- Job: closes the ball castor under the nose of a small classroom robot car, and passes the nose's load from the ball to the chassis.
- Datum: the flat top of the castor's cup, on which the lid lies.
- Ball: steel, 10 mm, its centre 3.4 mm below the datum. Its crown must bear on the lid, 1.6 mm above the datum, and it must turn freely in all directions.
- Cup: its round opening is 10.4 mm wide at the datum.
- Two M2 screws come up through cup and lid, 11 mm either side of the ball's axis, with nuts on top.
- A circuit board lies 6.6 mm above the datum.
- Load: 20 N upwards from the ball, when a pupil presses cells into the car.
- Dry floors with some dust; no regular greasing.
- 3,000 a year.

The lid is a bearing as well as a cover, so I mould it in acetal, which slides well on steel without grease.

A dome lies over the ball. Its hollow has a radius of 5.15 mm against the ball's 5, and its top is set exactly at the crown. The ball therefore touches at the crown and has growing play round it, so it can turn any way.

The sphere's centre lies 3.55 mm below the flange. The hollow thus only widens towards the open side, and the core draws straight out. The dome's outside is a second sphere about the same centre, which keeps the wall at an even 1.4 mm; the flange is as thick. The dome ends 3.0 mm above the datum, 3.6 mm under the board.

The flange is a round plate with two ears, 6 mm wide, each with a 2.4 mm clearance hole for its screw. Each screw takes half of the 20 N.

CAD program (FreeCAD, mm):

```python
"""Castor lid. Its dome bears on the crown of the ball."""

import math

import FreeCAD as App
import Part
from FreeCAD import Vector

M2_CLEAR = 2.4
CHASSIS_Z = 5.0
CHASSIS_T = 2.0
CHASSIS_TOP = CHASSIS_Z + CHASSIS_T
BALL_D = 10.0
BALL_PLAY = 0.15
CUP_D = 13.0
CASTOR_WALL = 1.4
CASTOR_EAR_Y = 11.0
CASTOR_EAR_D = 6.0
LID_Z = CHASSIS_TOP + CASTOR_WALL


def castor_flange():
    r = CUP_D / 2 + CASTOR_WALL
    x = CASTOR_EAR_D / 2
    y = math.sqrt(r**2 - x**2)  # where the ears meet the round
    ear = CASTOR_EAR_Y
    outline = [
        Part.Arc(Vector(x, -y, 0), Vector(r, 0, 0), Vector(x, y, 0)),
        Part.LineSegment(Vector(x, y, 0), Vector(x, ear, 0)),
        Part.Arc(Vector(x, ear, 0), Vector(0, ear + x, 0), Vector(-x, ear, 0)),
        Part.LineSegment(Vector(-x, ear, 0), Vector(-x, y, 0)),
        Part.Arc(Vector(-x, y, 0), Vector(-r, 0, 0), Vector(-x, -y, 0)),
        Part.LineSegment(Vector(-x, -y, 0), Vector(-x, -ear, 0)),
        Part.Arc(Vector(-x, -ear, 0), Vector(0, -ear - x, 0), Vector(x, -ear, 0)),
        Part.LineSegment(Vector(x, -ear, 0), Vector(x, -y, 0)),
    ]
    wire = Part.Wire([c.toShape() for c in outline])
    flange = Part.Face(wire).extrude(Vector(0, 0, CASTOR_WALL))
    for hole_y in (-ear, ear):
        flange = flange.cut(
            Part.makeCylinder(M2_CLEAR / 2, CASTOR_WALL + 2, Vector(0, hole_y, -1))
        )
    return flange


room = BALL_D / 2 + BALL_PLAY
centre = Vector(0, 0, BALL_D - room - LID_Z)

dome = Part.makeSphere(room + CASTOR_WALL, centre)
dome = dome.common(Part.makeBox(20, 20, 10, Vector(-10, -10, 0)))
lid = dome.fuse(castor_flange()).removeSplitter()
lid = lid.cut(Part.makeSphere(room, centre))

result = lid.removeSplitter()
Part.show(result)
```
